Behind this cover sits the main circuit board of an outdoor surveying instrument. It is the first thing a repair depot takes off, and in assembly it goes on after all leads are plugged in.

It closes a flat painted aluminium face, 99.3 × 67.7 mm with rounded corners. The opening inside leaves a rim 3.2 mm wide. Measured from the middle of the face, M2.5 threads 6.5 mm deep lie at ±45 and ±29.25 mm. The leads bend over behind the board and stand up to 3.2 mm out of the face.

Seal it with self-adhesive foam strip, 1.5 mm wide and 1 mm thick, squeezed by 30 %; the screws are M2.5 × 8 with an O-ring under the head. It must keep out jets and dust, IP65, between −20 and +50 °C, and take knocks. 3,000 a year.

A shallow tray does the job, and at this volume it is moulded in PC-ABS in a simple two-plate tool parted at the rim.

The outside is 99.2 × 67.7 mm, flush with the face. It is 7 mm high with 2.2 mm walls, so the hollow is 4.8 mm deep and the bent leads keep 1.6 mm of air. Sides have 3° of draft, and the outer edge is rounded by 3 mm against knocks.

Round the rim runs a rebate 0.7 mm deep behind a 0.8 mm lip. The lip lands on the metal, so the 1 mm strip is always squeezed by 30 %, however hard the screws are turned.

Each corner is left solid round its screw. The heads sit in 5 mm pockets on 2.5 mm of plastic, which gives the O-rings a flat seat and leaves 5.5 mm of an 8 mm screw for the thread.

The model, in build123d:

```python
"""Rear cover. Closes the main board's bay."""

import math
from build123d import *

SHRUNK = 0.3  # the smallest corner radius that an inset outline keeps
WALL = 2.2  # mouldings
STRIP_W = 1.5
REBATE = 0.7
LIP = 0.8
FRAME_Z0 = 91
REAR_W = 100
REAR_TOP = 159.5
MAIN_AT = (0, 50, (FRAME_Z0 + REAR_TOP) / 2)
FRONT = Plane.XZ
UP = (0, 0, 1)
CUT = Mode.SUBTRACT


def tan(degrees):
    return math.tan(math.radians(degrees))


def corners(x, y):
    return [(-x, -y), (x, -y), (x, y), (-x, y)]


def oblong(x0, x1, y0, y1, r=0):
    return [(x0, y0, r), (x1, y0, r), (x1, y1, r), (x0, y1, r)]


def centred(w, h, r=0, at=(0, 0)):
    return oblong(at[0] - w / 2, at[0] + w / 2, at[1] - h / 2, at[1] + h / 2, r)


def outline(points, inset=0):
    """A face through corners (x, y) or (x, y, radius); a negative radius is a chamfer. inset moves every side inward."""
    spots = [Vector(p[0], p[1]) for p in points]
    hand = math.copysign(1, sum(a.cross(b).Z for a, b in zip(spots, spots[1:] + spots[:1])))
    ends = []
    for k, point in enumerate(points):
        before, after = (spots[k] - spots[k - 1]).normalized(), (spots[(k + 1) % len(spots)] - spots[k]).normalized()
        corner = spots[k] + Vector(0, 0, hand).cross(before + after) * (inset / (1 + before.dot(after)))
        r, turn = point[2] if len(point) > 2 else 0, math.atan2(before.cross(after).Z, before.dot(after))
        if r > 0:
            r = max(r - inset * math.copysign(1, turn * hand), SHRUNK)
            leg = r * math.tan(abs(turn) / 2)
            ends.append((corner - before * leg, corner + (after - before).normalized() * r * (1 / math.cos(turn / 2) - 1), corner + after * leg))
        else:
            ends.append((corner + before * r, None, corner - after * r))
    edges = []
    for (start, middle, end), following in zip(ends, ends[1:] + ends[:1]):
        if (end - start).length > 1e-6:
            edges.append(Edge.make_line(start, end) if middle is None else Edge.make_three_point_arc(start, middle, end))
        if (following[0] - end).length > 1e-6:
            edges.append(Edge.make_line(end, following[0]))
    return Face(Wire(edges))


def prism(points, z0, z1, draft=0, plane=Plane.XY, inset=0, mode=Mode.ADD):
    """The outline from z0 to z1 above the plane, narrowing by the draft angle."""
    first = plane.offset(z0) * outline(points, inset)
    if not draft:
        return extrude(first, z1 - z0, dir=plane.z_dir, mode=mode)
    return loft([first, plane.offset(z1) * outline(points, inset + abs(z1 - z0) * tan(draft))], ruled=True, mode=mode)


def soften(part, way, radius):
    """Rounds the rim of the flat face that looks along way."""
    fillet(max(part.faces().filter_by(GeomType.PLANE), key=lambda f: f.normal_at().dot(Vector(way)) * f.area).edges(), radius)


def turned(profile, at=(0, 0, 0), way=UP, mode=Mode.ADD):
    """A profile of (radius, height) revolved about the line from at along way."""
    plane = Plane(at, z_dir=way)
    return revolve(plane * (FRONT * outline(profile)), Axis(at, way), mode=mode)


def post(at, way, d, length, draft=0, mode=Mode.ADD):
    """A round boss or pin from at along way, narrowing by the draft angle."""
    return turned([(0, 0), (d / 2, 0), (d / 2 - length * tan(draft), length), (0, length)], at, way, mode)


def band(points, z0, z1, outer, inner, plane=Plane.XY):
    """A frame between two insets of an outline."""
    with BuildPart(mode=Mode.PRIVATE) as frame:
        prism(points, z0, z1, plane=plane, inset=outer)
        prism(points, z0, z1, plane=plane, inset=inner, mode=CUT)
    return frame.part


REBATE_BAND = (LIP, LIP + STRIP_W + 0.2)


def rear_screws():
    return [(x, MAIN_AT[2] + z) for x, z in corners(REAR_W / 2 - 5, (REAR_TOP - FRAME_Z0) / 2 - 5)]


REAR_EDGE = centred(REAR_W - 0.8, REAR_TOP - FRAME_Z0 - 0.8, 4)


def rear_rebate():
    return band(REAR_EDGE, -0.5, REBATE, *REBATE_BAND)


spots = [(x, z - MAIN_AT[2]) for x, z in rear_screws()]
with BuildPart() as cover:
    prism(REAR_EDGE, 0, 7, 3)
    soften(cover, UP, 3)
    with BuildPart(mode=CUT):
        prism(REAR_EDGE, 0, 7 - WALL, 3, inset=WALL)
        for x, y in spots:
            prism(centred(14, 14, 4, (x + math.copysign(2.8, x), y + math.copysign(2.8, y))), -1, 7, -1, mode=CUT)
    add(rear_rebate(), mode=CUT)
    for x, y in spots:
        post((x, y, 2.5), UP, 5, 6, -1.5, CUT)
        post((x, y, 0), UP, 2.9, 3, mode=CUT)

result = cover.part
```
